- Steering surface behind a model glider's fin; swings 20° each way. Area at least 0.011 m².
- Datum: hinge line in the fin's left skin; x aft, z above ground.
- The fin is 14 mm thick at the hinge. Its foot rises to about z = 60 below.
- Above, the tailplane's underside is at z = 260. With the elevator down, it comes to about 264 at x = 41 and 254 at x = 76.
- Three hinge points, 2.5 mm shanks 17 mm long, at z = 85, 145 and 205. They enter at 20° to the skin.
- A 2 mm control horn at z = 128 needs a glued seat about 27 mm long from x = 7; the rod pulls on its right side.
- Flies at up to 20 m/s, where the air resists with about 0.06 N m.
- Foam walls can't be moulded under 3 mm. 3,000 a year.

At 0.06 N m the load is small and low weight at the tail matters more, so this is a solid wedge of moulded EPO foam: 14 mm thick at the hinge and 3.2 mm at the trailing edge, which the press can still fill.

It stands 190 mm high, from z = 67 to 257, and reaches 76 mm back near the top, about 0.013 m² in all. The top edge falls to about 249 at the rear, nearly 5 mm under the lowered elevator.

Since the hinge is in the left skin, the front face is bevelled away to the right by about 8 mm. The right-hand edge lies 13.4 mm across from the hinge line and 8.6 mm behind it. At full throw it moves forward 13.4 × sin 20° + 8.6 × (1 − cos 20°) = 5.1 mm, so it stays clear of the fin.

The horn's slot goes right through, which lets glue fill it from both sides. Each hinge has a small moulded pocket with a wall square to the drill, and a 2.7 mm hole drilled from there.

CAD program (FreeCAD, mm):

```python
"""Rudder. The origin is on the hinge line at the horn, 128 mm above ground: X runs aft, Y up the hinge line and Z out of the left skin. This is the linkage's frame."""

import math
import FreeCAD as App
import Part
from FreeCAD import Vector

GLUE = 0.1  # room for glue round what is bedded in foam
EDGE = 3.2
CHORD = 236
WING_HINGE = 172
AILERON_T = 15.5
WING_SLOPE = (AILERON_T - EDGE) / (CHORD - WING_HINGE)
FIN_HINGE = 240
FIN_END = 316
RUDDER_T = 14
FIN_SLOPE = (RUDDER_T - EDGE) / 2 / (FIN_END - FIN_HINGE)
RUDDER_Z = 128  # its horn
RUDDER = [(0, 67), (56, 68), (63, 74), (77, 238), (77, 249), (38, 257), (0, 257)]  # behind the hinge, height
HINGE_GAP = 0.5
BEVEL = 30
HINGE_D = 2.5
HINGE_ARM = 17
HINGE_DIVE, HINGE_POCKET = 20, (5.5, 4, 2.2)  # angle of each arm to the skin; room of the knuckle along, across and under the arm
HINGE_HOLE_D, HINGE_HOLE_L, DRILL_POINT = HINGE_D + 2 * GLUE, HINGE_ARM + 0.3, 118
RUDDER_HINGES = (-43, 17, 77)
HORN_T = 2
HORN_R = 24.5
HORN_TONGUE = (10, 36)


def polygon_face(points):
    return Part.Face(Part.makePolygon([*points, points[0]]))


def side_prism(points, y0, y1):
    """A side view, extruded from y0 to y1."""
    return polygon_face([Vector(x, y0, z) for x, z in points]).extrude(Vector(0, y1 - y0, 0))


def plan_prism(points, z0, z1):
    """A plan, extruded from z0 to z1."""
    return polygon_face([Vector(x, y, z0) for x, y in points]).extrude(Vector(0, 0, z1 - z0))


def block(x0, x1, y0, y1, z0, z1):
    return Part.makeBox(x1 - x0, y1 - y0, z1 - z0, Vector(x0, y0, z0))


def hinge_arm_place(slope, y):
    """A hinge point's arm along X, in the linkage's frame: aft into the surface."""
    angle = math.degrees(math.atan(slope)) + HINGE_DIVE
    return App.Placement(Vector(0, y, 0), App.Rotation(Vector(0, 1, 0), angle))


def hinge_pockets(slope, places):
    """Moulded room for the knuckles, with a wall square to each arm for the drill."""
    length, width, under = HINGE_POCKET
    arm = hinge_arm_place(slope, 0)
    low, high = (arm.multVec(Vector(length, 0, z)) for z in (-under, 6))
    side = [(0, -under / math.cos(math.radians(HINGE_DIVE) + math.atan(slope))), (low.x, low.z), (high.x, high.z), (0, high.z)]
    return [side_prism(side, y - width / 2, y + width / 2) for y in places]


def hinge_holes(slope, places):
    r = HINGE_HOLE_D / 2
    start = HINGE_POCKET[0] - 1
    tip = HINGE_HOLE_L + r / math.tan(math.radians(DRILL_POINT / 2))
    profile = polygon_face([Vector(start, 0, 0), Vector(tip, 0, 0), Vector(HINGE_HOLE_L, r, 0), Vector(start, r, 0)])
    hole = profile.revolve(Vector(0, 0, 0), Vector(1, 0, 0), 360)
    return [hole.transformed(hinge_arm_place(slope, y).toMatrix()) for y in places]


def flap(thick, slope, chord, plan, horn_y=0):
    """A control surface: a wedge, bevelled under its hinge line, with the slot of its horn."""
    end_top = -slope * chord
    rise = (thick + end_top - EDGE) / chord
    heel = HINGE_GAP + (thick - 2) * math.tan(math.radians(BEVEL))
    section = [(HINGE_GAP, -slope * HINGE_GAP), (HINGE_GAP, -1), (heel + 1.2, rise * (heel + 1.2) - thick), (chord, end_top - EDGE), (chord, end_top)]
    lean = (WING_SLOPE - slope) * (HORN_R - 2)  # the horn is shaped for the steeper skin of the wing's ailerons, so on the rudder it leans forward
    surface = side_prism(section, -300, 300).common(plan_prism(plan, -20, 5))
    slot = block(HORN_TONGUE[0] - lean - GLUE, HORN_TONGUE[1] - lean / 2 + GLUE, horn_y - HORN_T / 2 - GLUE, horn_y + HORN_T / 2 + GLUE, -20, 5)
    return surface.cut(slot)  # right through, and filled with glue


def rudder_blank():
    return flap(RUDDER_T, FIN_SLOPE, FIN_END - FIN_HINGE, [(x, z - RUDDER_Z) for x, z in RUDDER])


blank = rudder_blank()
slope = FIN_SLOPE
places = RUDDER_HINGES

surface = blank
for tool in hinge_pockets(slope, places) + hinge_holes(slope, places):
    surface = surface.cut(tool)

result = surface.removeSplitter()
Part.show(result)
```
